All the rotor current of a drone, 200 A in loaded hover and 460 A at most, at up to 76 V, passes through two bare copper bars on its lower deck. This part is the lower half of their enclosure. A lid closes it from above at the height of the cable axes.

Datum: the plane of the insulators' feet, at the middle of the aircraft; x aft, y across.

- Bars: 14 wide, 5 thick, from y = 6 to 98 on each side, undersides at z = 14. One is plus, one minus.
- Four insulators, 14 across, at y = ±29 and ±91, each held by an M5 screw from under the deck.
- Cable barrels, axes at z = 26. Forward: 14 mm at y = ±15, 12 mm at ±42 and ±66. Aft: 12 mm at ±54 and ±78.
- No finger or loose screw may reach a bar, and none may bridge the two.
- The lid's screws are at y = ±105.
- 40 a year.

The tray must insulate, and it has ten cable openings at set places. PA12 printed in powder suits both, and 40 a year does not pay for a mould.

It is a box of 30 x 220 mm with walls and floor of 1.2 mm. The floor lies under the insulators, so their M5 screws clamp it to the deck through four 5.5 mm holes and it needs no fastening of its own. Between bar and side wall there are 6.8 mm.

The rim is level with the cable axes, 27.2 mm above the deck. Each barrel therefore lies in a half-round notch, and the lid closes the other half; no cable has to be threaded through a hole. The notches are 0.6 mm larger than the barrels.

A partition of 1.2 mm stands in the 12 mm between the bars' ends, so that a dropped screw cannot bridge plus and minus. Two 9 mm bosses at y = ±105 have 2.3 mm pilot holes for tapping screws.

CAD program (CadQuery, mm):

```python
"""Bus tray. z = 0 is the underside of its floor, on the deck, 1.2 below the insulators' feet."""

import cadquery as cq

CLEAR = {3: 3.4, 4: 4.5, 5: 5.5, 6: 6.6, 8: 9}  # ISO 273 medium
BUSBAR = (14, 92, 5)
INSULATOR = (14, 14)
INSULATOR_YS = (29, 91)
FEED_Y = 15
TERMINALS = (42, 54, 66, 78)
LUG_AXIS = 7
FEED_LUG = (14, 2.5, 14, 38)
ARM_SOCKET = (10, 2, 12, 30)
BUS_BOX = (30, 220)
BUS_WALL = 1.2
BUS_SCREWS = [(0, -105), (0, 105)]
BUS_SPLIT = BUS_WALL + INSULATOR[1] + BUSBAR[2] + LUG_AXIS


def rounded_box(length, width, radius, height, z=0):
    return (
        cq.Workplane("XY", origin=(0, 0, z))
        .rect(length, width)
        .extrude(height)
        .edges("|Z")
        .fillet(radius)
    )


def bus_shell(height):
    """Walls on a floor, a partition between the bars, screw bosses, and half a hole in the rim for each barrel."""
    width, length = BUS_BOX
    shell = (
        rounded_box(width, length, 3, height)
        .cut(rounded_box(width - 2 * BUS_WALL, length - 2 * BUS_WALL, 3 - BUS_WALL, height, BUS_WALL))
        .union(cq.Workplane("XY").rect(width - 2, BUS_WALL).extrude(height))
        .union(cq.Workplane("XY").pushPoints(BUS_SCREWS).circle(9 / 2).extrude(height))
    )
    for way, ys, d in ((-1, [FEED_Y], FEED_LUG[2]), (-1, TERMINALS[::2], ARM_SOCKET[2]), (1, TERMINALS[1::2], ARM_SOCKET[2])):
        barrels = (
            cq.Workplane("YZ")
            .pushPoints([(side * y, height) for y in ys for side in (-1, 1)])
            .circle((d + 0.6) / 2)
            .extrude(way * width)
        )
        shell = shell.cut(barrels)
    return shell


INSULATORS = [(0, side * y) for side in (-1, 1) for y in INSULATOR_YS]

result = (
    bus_shell(BUS_SPLIT)
    .cut(cq.Workplane("XY").pushPoints(INSULATORS).circle(CLEAR[5] / 2).extrude(BUS_WALL))
    .cut(cq.Workplane("XY", origin=(0, 0, BUS_SPLIT)).pushPoints(BUS_SCREWS).circle(2.3 / 2).extrude(-10))
)
```
